The rear of a racing quadcopter's body is open, and a red lamp belongs there. I need the piece that closes the opening, holds the lamp's board and lets its light out.

Datum: x = 0 on the centreline, z = 0 on top of the base plate, y rearward from the craft's centre. The cover's underside is at z = 16, and both plates end at y = 80.

- Slots 2.2 mm wide, centred on y = 75: one in the base with 8 mm of straight length at x = 0, and two in the 1.5 mm cover with 4 mm each at x = ±9.5.
- An antenna jack hangs from the cover and stays ahead of y = 73.
- The body's side walls have their outer faces at x = ±15 and end at y = 73.4. Damp and heat can bring their ends to y = 73.9.
- Board: 26 x 12 x 1 mm, LEDs to the rear, 2 mm screws at x = ±9.7 at half height.

The piece goes in before the cover does. It lives outdoors from -10 to 40 °C and gets knocked in crashes. Make it suit 10,000 a year.

Light has to come through and knocks have to be survived, so this is a clear red polycarbonate cap, injection moulded in a polished tool. Acrylic would look as good but cracks sooner.

The cap is 30 x 16 mm and 8 mm deep with 1.4 mm walls. It starts at y = 74, behind the antenna jack, and stands 2 mm out beyond the plates, so it can be seen from the sides. Its outer rear edge is rounded by 1.8 mm.

Three tabs hold it without screws or glue: one 8 mm wide below and two 4 mm wide above. They are 2 mm thick and 1.5 mm high, flush with the cover's top. Once the cover is on, the cap can't leave.

Two bosses with 1.7 mm pilot holes carry the board just inside the rim. This leaves 4.6 mm for the LEDs. All walls have 0.7 degrees of draft toward the open side.

The model, in CadQuery:

```python
"""Tail lens. A cap from its rim, z = 0 (the craft's y = 74), rearward; y points down from half height. Its tabs stand in slots of bottom plate and body cover."""

import cadquery as cq

M2_PILOT = 1.7
DRAFT = 0.7  # degrees, on moulded walls
SIDES = (-1, 1)
BODY_H, COVER_T = 16, 1.5
BOSS_D = 4.2
TAIL_LENS = (30, BODY_H, 8)
TAIL_LENS_T = 1.4
TAIL_TAB = (8, 2, COVER_T)
TAIL_TAB_X, TAIL_TAB_W = 9.5, 4  # the two upper tabs, either side of the antenna's jack
TAIL_BOARD_SEAT = 2
TAIL_SCREW_X = 9.7

wide, high, deep = TAIL_LENS
outline = cq.Sketch().rect(wide, high).vertices().fillet(2.5)
lens = cq.Workplane("XY").placeSketch(outline).extrude(deep, taper=DRAFT).faces(">Z").edges().fillet(1.8)

for x, side, width in ((0, 1, TAIL_TAB[0]), *[(s * TAIL_TAB_X, -1, TAIL_TAB_W) for s in SIDES]):
    tab = cq.Workplane("XY").center(x, side * high / 2).rect(width, 2 * TAIL_TAB[2]).extrude(TAIL_TAB[1])
    lens = lens.union(tab)

hollow = cq.Sketch().rect(wide - 2 * TAIL_LENS_T, high - 2 * TAIL_LENS_T).vertices().fillet(1.2)
lens = lens.cut(cq.Workplane("XY").placeSketch(hollow).extrude(deep - TAIL_LENS_T, taper=DRAFT))

boss_h = deep - TAIL_LENS_T - TAIL_BOARD_SEAT
for s in SIDES:
    boss = cq.Solid.makeCone(
        BOSS_D / 2 - 0.1, BOSS_D / 2, boss_h, pnt=cq.Vector(s * TAIL_SCREW_X, 0, TAIL_BOARD_SEAT)
    )
    lens = lens.union(cq.Workplane(obj=boss))
pilots = (
    cq.Workplane("XY", origin=(0, 0, TAIL_BOARD_SEAT))
    .pushPoints([(s * TAIL_SCREW_X, 0) for s in SIDES])
    .circle(M2_PILOT / 2)
    .extrude(boss_h)
)
lens = lens.cut(pilots)

result = lens
```
